A small upright motor drives a laboratory mixer through a round belt. This part holds the motor on the steel base plate. Datum: the motor's axis at the plate's top; the belt leads toward +y; mm.
- Motor: 60 across, 30 long, 0.46 kg, shaft upward, front face at height 32. On that face are a centring rim, 22 across and 2 high, and M4 threads at (±15.5, ±15.5).
- Base plate: M5 threads at (±54, ±20).
- A 68 mm pulley on the shaft begins 7 above the motor's face.
- The belt pulls toward +y with at most 70 N, at height 42.5. Its centre distance is fixed, with no tensioner.
- The motor's leads come out toward -y.
- Room between its neighbours: y from -34 to 39.
- Dry, 5 to 40 °C.
- 600 a year, with little money for tooling.

The motor has to hang shaft-up just above the plate, so the bracket is a hat that stands over it. It is laser-cut from 3 mm S235, folded with an inside radius of 3 mm and zinc plated, which needs no tooling of its own.

The top's underside is at 32 mm, leaving 2 mm below the motor. A 22.3 mm hole centres the motor's rim, which sets the belt's centre distance. The top and the M4 screw heads take 3 + 2.2 mm, so the pulley clears them by 1.8 mm.

The legs stand parallel to the belt's pull and are 60 mm wide in that direction. The stress is only 70 N x 42.5 mm / (2 x 1,800 mm³) = 0.8 MPa. They are 72 mm apart inside, 6 mm clear of the motor on each side. The other two sides are open and let the leads out.

The feet turn outward, so their screws at ±54 mm can be driven from above, past the pulley.

The part in OpenSCAD (millimetres):

```openscad
// Motor bracket. Its origin is the brief's datum, but it is drawn a quarter turn
// round: here the belt leads toward +x, and the feet turn out along y.

$fn = 96;
eps = 0.01;

CLEAR_4 = 4.5;
CLEAR_5 = 5.5;

function four(x, y) = [for (j = [-1, 1], i = [-1, 1]) [i * x, j * y]];

BASE_T = 15;
FOOT_H = 8;
DECK = FOOT_H + BASE_T;
MOTOR_Z = 55;
PILOT_D = 22;
MOTOR_SCREWS = four(15.5, 15.5);
BRACKET_T = 3;
BRACKET_W = 60;
BRACKET_SPAN = 78;
BRACKET_L = 126;
BRACKET_HOLES = four(20, 54);
BRACKET_H = MOTOR_Z - DECK + BRACKET_T;
PILOT_HOLE = PILOT_D + 0.3;

t = BRACKET_T;
high = BRACKET_H;
bend_in = t;          // inside radius of the bends
bend_out = 2 * t;     // outside radius of the bends
spare = 10 * t;       // stock beyond the ends and below the feet

// Everything below the upper skin of the sheet
module under_skin() {
    offset(r = -bend_in) offset(delta = bend_in)
        offset(r = bend_out) offset(delta = -bend_out)
            union() {
                translate([-BRACKET_L / 2 - spare, -spare])
                    square([BRACKET_L + 2 * spare, spare + t]);
                translate([-BRACKET_SPAN / 2, -spare])
                    square([BRACKET_SPAN, spare + high]);
            }
}

// Bent sheet, seen from the side
module profile() {
    intersection() {
        difference() {
            under_skin();
            offset(r = -t) under_skin();
        }
        translate([-BRACKET_L / 2, -t])
            square([BRACKET_L, high + 2 * t]);
    }
}

module holes(d, places) {
    for (p = places)
        translate([p[0], p[1], -eps])
            cylinder(d = d, h = high + 2 * eps);
}

module bracket() {
    difference() {
        rotate([90, 0, 90])
            linear_extrude(height = BRACKET_W, center = true)
                profile();
        holes(PILOT_HOLE, [[0, 0]]);
        holes(CLEAR_4, MOTOR_SCREWS);
        holes(CLEAR_5, BRACKET_HOLES);
    }
}

bracket();
```
